- Carries a finger key's push to an air valve and switches on the pump. Two per pipette controller, 40,000 a year.
- Datum: the valve block's face, on the stem's axis; distances at rest, toward the finger.
- Travel 5.5 mm, ended by that face, which is 9.2 mm across.
- Housing: an 11.1 mm hole, with stop faces 7.5 mm out and, below axis height, room behind them to 7.2 mm left and right.
- Return spring: 7.2 mm outside, 6.1 mm inside, from the face to 18.5 mm out; 4.6 N at rest, 6.5 N pressed.
- Valve spindle: 3.5 mm across, outer end 14.5 mm out, to be held firmly.
- Key cap: seats 27 mm out, with a 7.7 mm spigot, and must stay upright. The spigot's ring is 7.9 mm across and 24 mm out; below the spigot a key 1.5 mm wide reaches from 27 to 25.5 mm out.
- Switch lever: 5.4 mm left of the axis, its end 0.7 mm out and 3.6 mm below the axis. It must be pushed down to 5.0 mm after 1.3 mm of travel.
- Finger load up to 50 N. Indoors, 10 to 35 °C.

Acetal slides in a plastic hole without grease, and moulding puts all the functions of this plunger in one piece.

It is a tube, 10.8 mm across at its inner end, with 0.15 to 0.3 mm of play all round in the hole. A web across it carries the spring, which lies inside the tube round a central boss. The boss grips the spindle over 6 mm with a press fit of 0.06 mm.

At full travel the tube's end meets the block. They overlap on a ring from 7.8 to 9.2 mm across, 18.7 mm², so 50 N gives 2.7 MPa, and the spindle takes none of it.

Two ears, 2 mm thick and 14 mm across, catch behind the housing's stop faces and hold the stem in against the spring.

A cam at the left passes beside the block. Its ramp is at 45°, so 1.3 mm of travel moves the lever by about as much and starts the pump.

The outer end has a groove and a slot for the key cap.

CAD program (CadQuery, mm):

```python
"""Button stem. Z runs toward the valve block, whose face is at z = 24.5 at rest; +X is down, -Y is left."""

import cadquery as cq

PLAY = 0.1
STEM_R = 5.4
STEM_END, STEM_BORE_R, RING, STEM_L, WEB_Z, EAR_Z, EAR_Y = -2.5, 3.8, 0.13, 19, 6, 17, 7
CAM_Z, CAM_L, CAM_RISE = 21.9, 2.6, 2.6  # starts the pump after 1.3; the lever's end, free at 3.6 below the axis, switches at 5.0 and ends at 5.4
STEM_KEY = 1.5  # keeps the oval cap upright
STOP_R = 4.6
SPINDLE_R = 1.75
SPINDLE_Z = 10


def turned(*points):
    """A round body about z from (radius, height) points."""
    return cq.Workplane("XZ").polyline(points).close().revolve(360, (0, 0, 0), (0, 1, 0))


part = turned(
    (STEM_BORE_R, STEM_END), (STEM_R - 0.2, STEM_END), (STEM_R, EAR_Z), (STEM_R, STEM_L),
    (STEM_BORE_R + 0.1, STEM_L), (STEM_BORE_R - 0.05, WEB_Z), (2.85, WEB_Z), (2.75, SPINDLE_Z + 6),
    (SPINDLE_R - 0.03, SPINDLE_Z + 6), (SPINDLE_R - 0.03, SPINDLE_Z), (0, SPINDLE_Z), (0, SPINDLE_Z - 1.2),
    (1.6, SPINDLE_Z - 1.2), (1.7, WEB_Z - 1.5), (STEM_BORE_R - 0.05, WEB_Z - 1.5),
    (STEM_BORE_R, 1.3), (STEM_BORE_R + RING, 0.9), (STEM_BORE_R + RING, 0.3), (STEM_BORE_R, -0.1),
)

keyway = (
    cq.Workplane("XY", origin=(STEM_R - 0.8, 0, STEM_END))
    .box(2, STEM_KEY + PLAY, STEM_KEY + PLAY, centered=(True, True, False))
)

# ears that stop behind the wall
ears = (
    cq.Workplane("XY", origin=(0, 0, EAR_Z))
    .box(STEM_R, 2 * EAR_Y, STEM_L - EAR_Z, centered=(False, True, False))
    .cut(cq.Workplane("XY", origin=(0, 0, EAR_Z)).circle(STEM_R - 0.5).extrude(STEM_L - EAR_Z))
)

# cam for the microswitch
cam = (
    cq.Workplane("XZ")
    .workplane(offset=STOP_R + 0.3)
    .polyline([
        (0, STEM_L - 1), (STEM_R, STEM_L - 1), (STEM_R, CAM_Z),
        (STEM_R - CAM_RISE, CAM_Z + CAM_L), (1.6, CAM_Z + CAM_L), (0, STEM_L),
    ])
    .close()
    .extrude(EAR_Y - STOP_R - 0.3)
)

result = part.cut(keyway).union(ears).union(cam)
```
